This is the body-side wall of a robot's forearm, which holds a servo-driven claw. Positions are in mm from the elbow axis, y rearward and w up.

- Hinge plate at the elbow: M2 screws at (18, -13) and (28, -13).
- Two cross plates, 2 thick, at y 13 and 30: tabs 14 long, centred at w -38.
- Fixed jaw, 2 thick, at y 25.7: tab 9 long, centred at w -43.5. With the claw stalled it pushes up or down with 10 N.
- M2 ties to the outer wall at (21.5, -24) and (20, -33.5).
- The finger, 2 thick, at y 17.5, opens through this wall and crosses it from below up to w -44.
- The upper arm ends in the same plane, in an edge at w -8.5 from y -17.9 to 28.5. The elbow bends forward by 0 to 100°.
- Needed: 400 a year.

The bending elbow sets the top and front of this wall. With the arm straight, the upper arm's edge lies 0.8 mm above the wall's top at w -9.3. At 100° the upper arm's front corner arrives at (11.5, -16.2) in the wall's own frame, so the front edge stays back at y 12 down to w -18. Below that it runs forward to 7.8, which gives the front cross plate's slot 4 mm of land.

The finger needs a way out. A gate 4 mm wide, open at the bottom, rises to w -40.5. It leaves 1 mm on each side of the finger and over 3 mm above it.

I cut the wall by laser from 2 mm acrylic. The slots are 2.3 mm wide. The jaw's 10 N bears on the end of its tab, 2 by 1.4 mm, with 3.6 MPa. That is small for the 3.4 mm of plate left below its slot. The narrowest land, 1.35 mm, is between the gate and the front slot.

CAD program (CadQuery, mm):

```python
"""Forearm inner."""

import cadquery as cq

SHEET = 2  # extruded acrylic to ISO 7823-2, within 0.2
SLOT_PLAY = 0.3  # across a tab: 0.2 for the sheet and 0.1 for the cut
TAB_PLAY = 0.1
CORNER = 0.8  # radius on the plates' corners
M2_HOLE = 2.2
SERVO_EAR_T = 2.5
SERVO_UP = 6.8
HORN_TOP = 15
ELBOW_IDLE_SCREWS = [(18, -13), (28, -13)]
FOREARM_Y = (13, 30)  # the two window plates
FOREARM_END = -51.5
FOREARM_TAB = (-38, 14)
FOREARM_SIDE = [(12, -9.3), (33.2, -9.3), (33.2, FOREARM_END), (7.8, FOREARM_END), (7.8, -24), (12, -18)]
FOREARM_TIES = [(21.5, -24), (20, -33.5)]
CLAW_SERVO_Y = FOREARM_Y[1] + SHEET / 2 + SERVO_EAR_T
FINGER_Y = CLAW_SERVO_Y - HORN_TOP - SHEET / 2
FINGER_GATE = (4, -40.5)
BRACKET_Y = (FOREARM_Y[0] - SHEET, CLAW_SERVO_Y - SERVO_UP - SHEET / 2)  # the blade bracket's cheek, and the jaw bracket, which lies on the claw servo's lid
JAW_TAB = (-43.5, 9)


# a gate for the open finger
gate = (
    cq.Workplane("XY")
    .center(FINGER_Y, FOREARM_END)
    .rect(FINGER_GATE[0], 2 * (FINGER_GATE[1] - FOREARM_END))
    .extrude(SHEET)
    .edges("|Z")
    .fillet(1.2)
)

plate = (
    cq.Workplane("XY")
    .polyline(FOREARM_SIDE)
    .close()
    .extrude(SHEET)
    .edges("|Z")
    .fillet(CORNER)
    .faces(">Z")
    .workplane(origin=(0, 0, 0))
    .pushPoints([(y, FOREARM_TAB[0]) for y in FOREARM_Y])
    .rect(SHEET + SLOT_PLAY, FOREARM_TAB[1] + TAB_PLAY)
    .cutThruAll()
    .pushPoints([(BRACKET_Y[1], JAW_TAB[0])])
    .rect(SHEET + SLOT_PLAY, JAW_TAB[1] + TAB_PLAY)
    .cutThruAll()
    .pushPoints(FOREARM_TIES + ELBOW_IDLE_SCREWS)
    .hole(M2_HOLE)
    .cut(gate)
)

result = plate
```
